Design the control terminal that connects a wire to a spring contact leaf in an overload relay. One relay has two leaves, one coming from the left and one from the right; the same part should serve both.

Sizes are from the screw's axis.

- Screw M3.5 × 0.6 with a clamping washer; wires of 0.75 to 2.5 mm² lie on top of the part. 3 A, 230 V.
- Plastic seat: a slot 1 mm high, from 3.7 mm left to 4.65 mm right, open at the back and blind 3.4 mm in front. A rib overhangs its rightmost 0.4 mm. A passage below the slot, 4.8 mm wide and 1.15 mm deep, leads in from the back.
- The wire may pull forward or upward; the part must not back out.
- Leaf: 4 mm wide, 0.2 mm thick, joined from below, 6.3 to 10.3 mm behind the axis.
- A lever swings 10.6 mm behind the axis.
- 200,000 a year.

A flat brass stamping 1 mm thick fills the slot, conducts well and can be tapped. The sheet alone would hold only 1 / 0.6 = 1.7 threads. A collar drawn 1 mm downward round the hole makes that 3.3, and at 4.5 mm outside it still passes through the 4.8 mm passage.

The seat does the holding. Its side walls take the screw's torque, and its blind front end takes the wire's pull. The right edge reaches 4.65 mm from the axis, under the rib, so that a wire cannot lever the plate up. A barb on each edge stands out 0.2 mm; it slopes on the way in and is square behind, so it bites if the terminal is pushed back.

The tail is 5 mm wide and centred on the screw, which lets a leaf be welded on from either side. It ends 10.3 mm behind the axis, short of the lever. At 3 A it carries 3 / (5 × 1) = 0.6 A/mm².

The model, in FreeCAD:

```python
"""Leaf terminal. The screw's axis stands at x = 0, y = 4.9, with +y to the back; the plate's underside lies at z = 88."""

import FreeCAD as App
import Part
from FreeCAD import Vector

SIDES = (-1, 1)
AUX_Y = 4.9
AUX_Z = 88
AUX_T = 1
AUX_THREAD = 3.5
TERMINAL_HALF, TERMINAL_Y, TAIL_HALF, BARB = 3.7, (1.5, 9.8), 2.5, 0.2
TERMINAL_X = (-TERMINAL_HALF, 4.65)  # the right edge runs in a groove of the rib, so that a wire cannot lift the terminal
LANE = (11.2, 15.2)


def terminal_outline():
    """A barb on each edge bites into the housing."""
    half, (front, rear) = TERMINAL_HALF, TERMINAL_Y
    left, right = ([(x, front), (x, 7.2), (x + side * BARB, 8.2), (side * half, 8.2), (side * half, rear)] for side, x in zip(SIDES, TERMINAL_X))
    return right + left[::-1]


def terminal_plate(x):
    """The tapped plate under an auxiliary screw, with its drawn collar."""
    points = [Vector(x + u, y, AUX_Z) for u, y in terminal_outline()]
    plate = Part.Face(Part.makePolygon(points + points[:1])).extrude(Vector(0, 0, AUX_T))
    base = Vector(x, AUX_Y, AUX_Z - 1)
    collar = Part.makeCylinder((AUX_THREAD + AUX_T) / 2, 1, base)
    hole = Part.makeCylinder(AUX_THREAD / 2, 2, base)
    return plate.fuse(collar).cut(hole)


tail = Part.makeBox(2 * TAIL_HALF, LANE[1] - TERMINAL_Y[1], AUX_T, Vector(-TAIL_HALF, TERMINAL_Y[1], AUX_Z))
terminal = terminal_plate(0).fuse(tail).removeSplitter()

result = terminal
Part.show(result)
```
